Owners drag this pool robot to the edge by its supply cable. The pull must not reach the plug, so the cable is held on the flat roof of the motor housing.
- Cable: soft sheath, 11 mm across, lying straight on the roof.
- Pull: 100 N along the cable, in either direction.
- The roof has two holes for 3.5 mm screws, 12 mm to each side of the cable's axis.
- The roof also has two teeth across the cable, 1.2 mm high, 4 mm before and behind the screw line.
- On one side the flat roof ends 19 mm from the cable's axis.
- A dealer must be able to release it with a screwdriver. Always under water.
- 20,000 a year.

Friction alone is uncertain on a wet sheath, so the clamp also bites. It is a saddle 10 mm high inside for an 11 mm cable, which squeezes the sheath by 1 mm when the feet sit on the roof. The feet set the squeeze, so a dealer can't crush the cores by overtightening.

Three teeth in the crown, about 1 mm deep, stand 8 mm apart. They fall before, between and behind the roof's two teeth, so the cable is pressed into a slight wave. Five teeth share 100 N, 20 N each. The holding force needs a pull test.

PA6 is tough enough for a 2.5 mm wall that flexes as it is screwed down. The clamp is 24 mm long and 34 wide, which fits the roof. Core and cavity form it without slides.

The part in CadQuery (millimetres):

```python
"""Cable clamp. A saddle a little lower than the cable; its teeth and those of the box's roof lock into the sheath, so that the robot can be hauled in by it."""

import math

import cadquery as cq

DRAFT = 1
WALL = 2.5
MID_CLEAR = 3.9
CABLE_D = 11
CABLE_PINCH = 1
CLAMP_L = 24
CLAMP_PITCH = 24
CLAMP_TEETH = 3
BITE_PITCH = 8
BITE_H = 1.2
BITE_T = 1.6


def across(d, z):
    """A round bar along x, as long as a tooth needs."""
    return cq.Workplane("YZ").center(0, z).circle(d / 2).extrude(BITE_T, both=True)


r, rise = CABLE_D / 2, CABLE_D / 2 - CABLE_PINCH

# the saddle with its two feet, seen along the cable
section = (
    cq.Sketch()
    .push([(0, rise)])
    .circle(r + WALL)
    .reset()
    .push([(0, WALL / 2)])
    .rect(CLAMP_PITCH + 10, WALL)
    .reset()
    .polygon([
        (-r - WALL - 0.2, 0), (r + WALL + 0.2, 0), (r + WALL, rise),
        (-r - WALL, rise), (-r - WALL - 0.2, 0),
    ])
    .push([(0, rise)])
    .circle(r, mode="s")
    .reset()
    .polygon([(-r - 0.2, 0), (r + 0.2, 0), (r, rise), (-r, rise), (-r - 0.2, 0)], mode="s")
    .push([(0, -5)])
    .rect(CLAMP_PITCH, 10, mode="s")
    .reset()
    .clean()
)
clamp = cq.Workplane("YZ").placeSketch(section).extrude(CLAMP_L, both=True)

# a tooth narrows by 3 degrees a side towards the cable
top, bottom = rise + r + 1, rise + 1.5
tip = BITE_T / 2 - (top - bottom) * math.tan(math.radians(3))
tooth = (
    cq.Workplane("XZ")
    .polyline([(-tip, bottom), (tip, bottom), (BITE_T / 2, top), (-BITE_T / 2, top)])
    .close()
    .extrude(r + 1, both=True)
    .cut(across(2 * r + 0.4, rise - BITE_H))
    .intersect(across(2 * r + 2, rise))
)
for i in range(CLAMP_TEETH):
    clamp = clamp.union(tooth.translate(((i - (CLAMP_TEETH - 1) / 2) * BITE_PITCH, 0, 0)))

# drafted ends
clamp = clamp.intersect(
    cq.Workplane("XY").rect(CLAMP_L, 2 * CLAMP_PITCH).extrude(15, taper=DRAFT)
)

# screw holes
clamp = clamp.cut(
    cq.Workplane("XY", origin=(0, 0, -1))
    .pushPoints([(0, CLAMP_PITCH / 2), (0, -CLAMP_PITCH / 2)])
    .circle(MID_CLEAR / 2)
    .extrude(6)
)

result = clamp
```
